A stop lever meets heavy pallets with two rollers, one on each side; that makes 10,000 a year. They turn while the stop sinks along the pallet's front under load, and when a pallet runs over them.

Each runs on a hardened 9.95 mm steel pin. From the lever's face to the retaining washer, 18 mm outside, there is 10.25 mm of room. The lever's eye has a radius of 10 mm round the pin, and the pallet must never touch it. Keep within 16 mm of the pin's axis, so that pallets pass above.

Load per roller is 1,500 N while a pallet is being halted and 554 N while the stop sinks. It works from -10 to 60 °C, with dust and little care. Pallets must not be marked, and nobody will oil it.

Acetal runs dry on steel and is kind to pallets, so the roller needs no bearing of its own. Over the 9.4 mm of bore between its chamfers, 554 N gives about 6 MPa while the stop sinks. Halting a pallet gives 16 MPa, through only a small part of a turn.

A diameter of 25 mm stands 2.5 mm proud of the lever's eye and stays inside the 16 mm limit. The width of 10 mm leaves 0.25 mm of side play.

The bore is 10.1 mm. Acetal shrinks in the cold by about 0.03 mm here, and the 0.15 mm of play keeps it free.

The wall is 7.5 mm thick, which would draw sinks and voids in a moulding, so the roller is turned from bar. The outer edges are rounded to 1 mm, so that they don't cut into a pallet that arrives askew.

CAD program (CadQuery, mm):

```python
"""Roller."""

import cadquery as cq

ROLLER_D = 25
ROLLER_W = 10
ROLLER_EDGE_R = 1
ROLLER_BORE = 10.1  # with play for the cold, in which acetal shrinks

roller = (
    cq.Workplane("XY")
    .circle(ROLLER_D / 2)
    .circle(ROLLER_BORE / 2)
    .extrude(ROLLER_W)
    .edges("%CIRCLE")
    .edges(cq.selectors.RadiusNthSelector(0))
    .chamfer(0.3)
    .edges("%CIRCLE")
    .edges(cq.selectors.RadiusNthSelector(-1))
    .fillet(ROLLER_EDGE_R)
)

result = roller
```
